Please design the cover for the outside of a toy robot's right hip. Behind it the end of the hip rod and a small spring clip stick out of the thigh, and a child must not get at them. Service must, with a screwdriver.

Take the hip axis as origin and measure outward from the thigh's middle plane. The rod is 4 mm thick and ends 20.5 mm out. The clip is 7 mm across and sits at about 18.5 mm. The thigh's skin is gently curved: about 13.3 mm out at 12 mm above the axis, 17.5 at 10 below, 18.3 at 26 below. It offers a flat pad of 5.5 mm diameter, 18.8 mm out, 12 below the axis and 3 ahead of it, with solid plastic behind for a fixing.

The cover should read as a grey metallic armour plate. Quantity: 60,000 a year.

The clip has to be hidden but reachable, so the cover is a shallow tub held by one screw. It is moulded in ABS and painted grey.

The top stands 23 mm out. With a 1.4 mm wall, its inner face is at 21.6 mm and clears the rod's end by 1.1 mm. The five-sided outline, about 37 mm high and 33 mm long, covers the clip and the pad together. A 2 mm bevel round the top gives it the look of plate.

The rim follows the thigh's curved skin with a gap of 0.08 mm, which steadies the plate on its single screw and leaves no edge to pry at.

An 8 mm boss comes down on the pad at 18.8 mm. The screw's head sits on 1.6 mm of plastic at its bottom and ends 0.4 mm below the surface.

The model, in CadQuery:

```python
"""Right thigh plate."""

import math
import cadquery as cq

WALL = 1.6
CASE_WALL = 1.4
DRAFT = 1.5
TAPER = 0.012
GLUE = 0.08
CLEAR_D = 2.8
WELL_D = 5.4
WELL_BOSS_D = 8
SIDEWAYS = cq.Plane((0, 0, 0), (0, 0, 1), (-1, 0, 0))  # rows rise; across is y, high is -x
THIGH = [(-47, -47, 6, 19), (-38, -46.5, 8, 19), (-10, -36, 12, 17.5), (19, -24, 14, 15)]  # x, y0, y1, top
THIGH_PLATE, THIGH_PLATE_H = [(12, -12, 4), (12, 8, 4), (-18, 6, 4), (-26, -8, 4), (-22, -27, 4)], 23
PLATE_SCREW, PLATE_FACE = (-12, -3), 18.8  # the plate covers the hip's clip


def half_section(x, y0, y1, top, slope, sunk, n=4):
    """Half an outline at x, from y0 to y1 and top high; n: 2 an ellipse, 6 nearly square. It leans in by slope."""
    middle, fine, leans = (y0 + y1) / 2, [], []
    for rim, steps in ((y1, range(80)), (y0, range(80, -1, -1))):
        lean = math.copysign(min(slope * top, 0.5 * abs(rim - middle)), rim - middle)
        leans.append(lean)
        for k in steps:
            rise, run = math.sin(k * math.pi / 160) ** (2 / n), math.sin((80 - k) * math.pi / 160) ** (2 / n)
            fine.append((middle + (rim - middle - lean * rise) * run, (top + sunk) * rise - sunk))
    along = [0]
    for a, b in zip(fine, fine[1:]):
        along.append(along[-1] + math.dist(a, b))
    points = []
    for k in range(15):
        s = along[-1] * k / 14
        i = min(sum(length <= s for length in along), len(fine) - 1)
        share = (s - along[i - 1]) / (along[i] - along[i - 1])
        y, z = (a + (b - a) * share for a, b in zip(fine[i - 1], fine[i]))
        points.append(cq.Vector(x, y, z))
    ways = [cq.Vector(0, -way * lean, way * top).normalized() * (along[-1] / 14) for way, lean in zip((1, -1), leans)]
    spline = cq.Edge.makeSpline(points, tangents=ways, parameters=list(range(15)), scale=False)
    return cq.Wire.assembleEdges([spline, cq.Edge.makeLine(points[-1], points[0])])


def rounded(row, depth, power):
    """Rows that close an end over depth: a dome at power 1."""
    x, y0, y1, top = row
    middle, half = (y0 + y1) / 2, (y1 - y0) / 2
    return [(x + depth * (1 - math.sqrt(1 - f * f)), middle - half * f**power, middle + half * f**power, top * f)
            for f in (0.07, 0.13, 0.2, 0.3, 0.4, 0.5, 0.6, 0.7, 0.8, 0.87, 0.93, 0.97, 0.99, 1)]


def even(rows, count=24):
    """Rows at even steps, on curves that pass through the given ones and never overshoot them."""
    steps = [math.hypot(b[0] - a[0], max(abs(v - u) for u, v in zip(a[1:4], b[1:4]))) for a, b in zip(rows, rows[1:])]
    rates = [[(v - u) / h for u, v in zip(a, b)] for a, b, h in zip(rows, rows[1:], steps)]
    slopes = [rates[0], *([2 * p * q / (p + q) if p * q > 0 else 0 for p, q in zip(a, b)] for a, b in zip(rates, rates[1:])), rates[-1]]
    out = []
    for i in range(count):
        s, k = i * sum(steps) / (count - 1), 0
        while k < len(steps) - 1 and s > steps[k]:
            s, k = s - steps[k], k + 1
        t, h = s / steps[k], steps[k]
        out.append([(1 + 2 * t) * (1 - t) ** 2 * a + t * (1 - t) ** 2 * h * p + t * t * (3 - 2 * t) * b + t * t * (t - 1) * h * q
                    for a, b, p, q in zip(rows[k], rows[k + 1], slopes[k], slopes[k + 1])])
    return out


def grow(rows, k, i):
    """How much a wall at row k widens because column i slopes there."""
    a, b = rows[max(k - 1, 0)], rows[min(k + 1, len(rows) - 1)]
    return math.hypot(1, (b[i] - a[i]) / (b[0] - a[0]))


def body(rows, wall, start, end, sunk=0.3):
    """One side of a smooth solid through rows (x, y0, y1, top), wall inside its skin. It reaches a little past the parting.
    start, end: (depth, power) rounds that end."""
    rows = [(x, y0 + wall * grow(rows, k, 1), y1 - wall * grow(rows, k, 2), top - wall * grow(rows, k, 3))
            for k, (x, y0, y1, top) in enumerate(rows)]
    for way, (depth, power) in ((1, start), (-1, end)):
        first, *rest = rows[::way]
        first = (first[0] + way * wall, *first[1:])
        rows = (rounded(first, way * (depth - wall), power) + rest)[::way]
    rows = even(rows)
    slopes = [math.tan(math.radians(DRAFT)) * min(max(grow(rows, k, 1), grow(rows, k, 2)), 4) for k in range(len(rows))]
    return cq.Solid.makeLoft([half_section(*r, slope, sunk + abs(wall) / 4) for r, slope in zip(rows, slopes)])


def outline(corners, by, high):
    """A closed wire through rounded corners (x, y, radius), moved inward."""
    ring, runs = [cq.Vector(x, y, high) for x, y, _ in corners], []
    for (_, _, r), a, b, c in zip(corners, ring[-1:] + ring, ring, ring[1:] + ring[:1]):
        u, v = (b - a).normalized(), (c - b).normalized()
        m, n = cq.Vector(u.y, -u.x, 0), cq.Vector(v.y, -v.x, 0)
        centre = b - (m + n) * (r / (1 + m.dot(n)))
        runs.append([centre + way * (r - by) for way in (m, (m + n).normalized(), n)])
    edges = []
    for run, after in zip(runs, runs[1:] + runs[:1]):
        edges += [cq.Edge.makeThreePointArc(*run), cq.Edge.makeLine(run[-1], after[0])]
    return cq.Wire.assembleEdges(edges)


def tapered(corners, levels):
    """A solid through the outline at each level (height, inset); its flat sides are true planes."""
    loft = cq.Solid.makeLoft([outline(corners, by, high) for high, by in levels], True)
    faces = [cq.Face.makeFromWires(face.outerWire()) if face.geomType() == "BSPLINE" else face for face in loft.Faces()]
    return cq.Solid.makeSolid(cq.Shell.makeShell(faces))


def pod(corners, depth, wall, edge):
    """A drafted tub from the parting, wall inside its skin; edge bevels its bottom."""
    bevel = edge * (1 - wall / 4)
    return tapered(corners, [(-0.3 - wall / 4, wall), (depth - wall - bevel, wall + depth * TAPER),
                             (depth - wall, wall + depth * TAPER + bevel)])


def stud(spot, d, z0, z1):
    """A round boss or bore along the draw, d across at z0, that grows by TAPER towards z1."""
    return cq.Solid.makeCone(d / 2, d / 2 + TAPER * (z1 - z0), z1 - z0, cq.Vector(*spot, z0), cq.Vector(0, 0, 1))


above = cq.Workplane("XY", origin=(0, 0, 5)).box(200, 200, 100, centered=(True, True, False))

clearance = (
    cq.Workplane("XY", origin=(*PLATE_SCREW, PLATE_FACE - 1))
    .circle(CLEAR_D / 2)
    .extrude(THIGH_PLATE_H - PLATE_FACE + 1)
)

plate = (
    cq.Workplane(obj=pod(THIGH_PLATE, THIGH_PLATE_H, 0, 2))
    .intersect(above)
    .cut(cq.Workplane(obj=pod(THIGH_PLATE, THIGH_PLATE_H, CASE_WALL, 2)))
    .cut(cq.Workplane(obj=body(THIGH, -GLUE, (5, 1), (13, 0.6))))
    .union(cq.Workplane(obj=stud(PLATE_SCREW, WELL_BOSS_D, PLATE_FACE, THIGH_PLATE_H - 0.5)))
    .cut(cq.Workplane(obj=stud(PLATE_SCREW, WELL_D, PLATE_FACE + WALL, 70)))  # the hole that the screw's head goes down
    .cut(clearance)
)

result = cq.Workplane(obj=plate.val().moved(SIDEWAYS.location))
```
